A toy's wheel drive reduces its motor speed in equal steps of 2.4:1, using the same double gear three times in each of two drives: 300,000 a year. The gear turns freely on a fixed, greased 2 mm steel pin, and its mates turn 8.5 mm away. A 10-tooth pinion drives it, and it drives a 24-tooth wheel. Both are module 0.5 with 20 degree teeth, shifted by +0.25 and -0.25. From its lower face as datum, the driven wheel's teeth start 2.2 mm up and are up to 2 mm wide. The next gear on the same pin starts at 4.4 mm. With the motor stalled, the hardest-worked gear passes on 10 N at its teeth.

Equal steps let the gear repeat its mates: a 24-tooth wheel below, a 10-tooth pinion above, in one piece. Acetal runs well on steel, and moulding gives the teeth without further work.

The pinion's +0.25 shift thickens its roots, and the wheel's -0.25 keeps the centres at 8.5 mm. All roots are fully rounded. At stall, 10 N on a 2 mm face with a form factor of 0.32 gives 10 / (2 x 0.5 x 0.32) = 31 MPa, acceptable for short stalls.

The wheel is 1.7 mm wide, which leaves 0.5 mm to the next wheel's plane. The whole gear is 4.25 mm long, so it has 0.15 mm of end play under its neighbour. A 2.1 mm bore turns freely on the pin.

Both rings of teeth lie in one half of the tool, so they stay concentric. A ring 0.6 mm deep in the back hides the gate mark and leaves a small hub as the thrust face.

The model, in FreeCAD:

```python
"""Cluster gear."""

from math import acos, cos, degrees, pi, radians, sin, tan
import FreeCAD as App
import Part
from FreeCAD import Vector

MODULE = 0.5
PINION = 10
WHEEL = 24
SHIFT = 0.25
BACKLASH = 0.1
FACE = 1.7
GEAR_GAP = 0.5
END_PLAY = 0.15
GEAR_HUB_R = 2
RECESS_R = 4.1
GATE_RECESS = 0.6
GEAR_STEP = FACE + GEAR_GAP
CLUSTER_L = 2 * GEAR_STEP - END_PLAY
PIN = 2
PIN_PLAY = 0.1
PIN_LEAD = 0.3


def lead_in(d, size=PIN_LEAD):
    """The chamfer at the mouth of a bore, which runs up from z = 0."""
    return Part.makeCone(d / 2 + size, d / 2 - size, 2 * size)


def polar(length, angle):
    return Vector(length * cos(radians(angle)), length * sin(radians(angle)), 0)


def spline(points):
    curve = Part.BSplineCurve()
    curve.interpolate(points)
    return curve.toShape()


def teeth(count, shift, turn=0):
    """Involute teeth of 20 degrees with fully rounded roots, one of them on the +x axis before turn."""
    angle, pitch = radians(20), MODULE * count / 2
    base, root = pitch * cos(angle), pitch - MODULE * (1.25 - shift)
    tip = pitch + MODULE * (1 + shift)
    involute = lambda a: tan(a) - a
    half = (MODULE * (pi / 2 + 2 * shift * tan(angle)) - BACKLASH / 2) / (2 * pitch) + involute(angle)
    flank = [(r, degrees(half - involute(acos(base / r)))) for r in (base + (tip - base) * f for f in (0, 0.15, 0.4, 0.7, 1))]
    foot, step = flank[0][1], 360 / count
    edges = []
    for a in (turn + k * step for k in range(count)):
        edges += [
            spline([polar(r, a - w) for r, w in flank]),
            Part.LineSegment(polar(tip, a - flank[-1][1]), polar(tip, a + flank[-1][1])).toShape(),
            spline([polar(r, a + w) for r, w in flank[::-1]]),
            Part.Arc(polar(base, a + foot), polar(root, a + step / 2), polar(base, a + step - foot)).toShape(),
        ]
    return Part.Face(Part.Wire(edges))


face = FACE
length = CLUSTER_L

wheel = teeth(WHEEL, -SHIFT, 180 / WHEEL).extrude(Vector(0, 0, face))
pinion = teeth(PINION, SHIFT).extrude(Vector(0, 0, length - face))
pinion.translate(Vector(0, 0, face))
part = wheel.fuse(pinion).removeSplitter()

recess = Part.makeCylinder(RECESS_R, GATE_RECESS).cut(Part.makeCylinder(GEAR_HUB_R, GATE_RECESS))
part = part.cut(recess)
part = part.cut(Part.makeCylinder((PIN + PIN_PLAY) / 2, length))
part = part.cut(lead_in(PIN + PIN_PLAY))

result = part
Part.show(result)
```
